A micro quadcopter carries its battery on an upper deck, with a warm video board hung beneath. Design that deck; 500 a year.

All positions are from the middle of the four motors, x sideways and y rearward.

- Supports: two columns with M2 screws at x ±8, y 40.5, and two side frames with M2 screws at x ±10.25, y −32.1. The side frames butt against the front edge at y −36.2, from x 8 to 12.5.
- Video board: four M2 holes at x ±10, y ±10.
- A 10 mm strap wraps round the deck and battery at y 0.
- Propellers sweep 65 mm circles centred at x ±46.5, y ±33.8 and lift off upwards. Stay 1 mm outside the circles.
- The battery can hit the middle with 50 N.
- Air must reach the video board.
- Outdoor use, lowest practical mass, and no carbon laminate.

The deck is a narrow beam on four screws, 72.6 mm from front to rear. FR4, 2 mm thick, is routed to shape in through cuts only.

A 50 N hit at the middle gives 895 N·mm. Beside the central 18 × 5 mm slot, 13.2 mm of width remains, so the stress is 895 / 8.8 = 102 MPa, about a third of the laminate's strength.

Four ears reach out to the video board's holes and leave 1.1 mm of wall outside them. Between the ears the edge steps in and runs straight for 10.3 mm, which keeps the strap in place. Near the front motors the edge passes the propeller circle by about 1.2 mm.

Vents ahead of and behind the middle let air to the board. Swept bars, 1.2 mm wide measured fore and aft, two in front and three behind, cross them flush with the faces, so no second cutting depth is needed.

The model, in CadQuery:

```python
"""Top plate."""

from math import cos, radians, tan
import cadquery as cq

TOP_T = 2
CLEAR_D = 2.2
COLUMN_X, COLUMN_Y = 8, 40.5
CHEEK_SCREW_X = 10.25
CHEEK_TOP_SCREW = 32.1
BROW = 36.2  # the top plate's front edge
STACK = 20  # video board, 20 x 20
EAR_R = 2.2
TOP_OUTLINE = [(4.3, -32.1, 8.5), (7.5, -BROW, 0.3), (12.6, -BROW, 0.8), (13, -29.3, 2.5), (9.8, -26.1, 3),
               (9.1, -13.6, 2.5), (12.2, -11.3, EAR_R), (12.2, -8.7, EAR_R), (9.1, -6.4, 2.5),
               (9.1, 6.4, 2.5), (12.2, 8.7, EAR_R), (12.2, 11.3, EAR_R), (9.5, 13.4, 2.5),
               (11.2, 42, 2), (9, 43.7, 2), (5.8, 43.2, 2), (3.4, 39.6, 5)]
STRAP_SLOT = (18, 5)
LOUVRE_START, LOUVRE_FIRST, LOUVRE_PITCH = 13.5, 17.7, 5.4
LOUVRE_BAR = 1.2  # narrow instead of sunk, as the router for glass laminate only cuts through
LOUVRE_ENDS = {-1: (2, 26.9), 1: (3, 33.4)}  # front and rear vent: bars, far end
LOUVRE_HALF_W, LOUVRE_FLARE = 3.9, 0.08  # half width at the start, and its growth a mm
LOUVRE_SWEEP, LOUVRE_BEND_R, LOUVRE_CORNER_R = 28, 5, 0.6


def outline(corners):
    """A sketch from corners; those with a third number are rounded to that radius."""
    points = [c[:2] for c in corners]
    shape = cq.Sketch().polygon(points + points[:1])
    for x, y, radius in (c for c in corners if len(c) == 3):
        shape = shape.reset().vertices(cq.selectors.NearestToPointSelector((x, y, 0))).fillet(radius)
    return shape.reset()


def flipped(corners, sx=1, sy=1):
    return [(sx * x, sy * y, *r) for x, y, *r in corners]


def both_sides(half):
    """The whole outline from its left half."""
    return half + [c for c in flipped(half, sx=-1)[::-1] if c[0]]


def pair(x, y):
    return [(x, y), (-x, y)]


STACK_HOLES = pair(STACK / 2, STACK / 2) + pair(STACK / 2, -STACK / 2)
COLUMNS = pair(COLUMN_X, COLUMN_Y)
TOP_SCREWS = COLUMNS + pair(CHEEK_SCREW_X, -CHEEK_TOP_SCREW)


def chevron(near, far, way):
    """The part of a vent between two swept lines that cross the middle at near and far."""
    sweep = tan(radians(LOUVRE_SWEEP))
    crown = LOUVRE_BEND_R * (1 / cos(radians(LOUVRE_SWEEP)) - 1)

    def edge(at):
        x = (LOUVRE_HALF_W + LOUVRE_FLARE * (at - crown - LOUVRE_START)) / (1 - LOUVRE_FLARE * sweep)
        return (0, at - crown, LOUVRE_BEND_R), (x, at - crown + x * sweep, LOUVRE_CORNER_R)

    return outline(flipped(both_sides([*edge(near), *edge(far)[::-1]]), sy=way))


def louvre_gaps():
    gaps = []
    for way, (bars, end) in LOUVRE_ENDS.items():
        edges = [LOUVRE_START, *(LOUVRE_FIRST + k * LOUVRE_PITCH + side * LOUVRE_BAR / 2 for k in range(bars) for side in (-1, 1)), end]
        gaps += [chevron(near, far, way) for near, far in zip(edges[::2], edges[1::2])]
    return gaps


plate = (
    cq.Workplane("XY")
    .placeSketch(outline(both_sides(TOP_OUTLINE)))
    .extrude(TOP_T)
    .pushPoints([(0, 0)])
    .slot2D(*STRAP_SLOT, 90)
    .cutBlind(TOP_T)
    .cut(cq.Workplane("XY").placeSketch(*louvre_gaps()).extrude(TOP_T))
    .pushPoints(STACK_HOLES + TOP_SCREWS)
    .circle(CLEAR_D / 2)
    .cutBlind(TOP_T)
)

result = plate
```
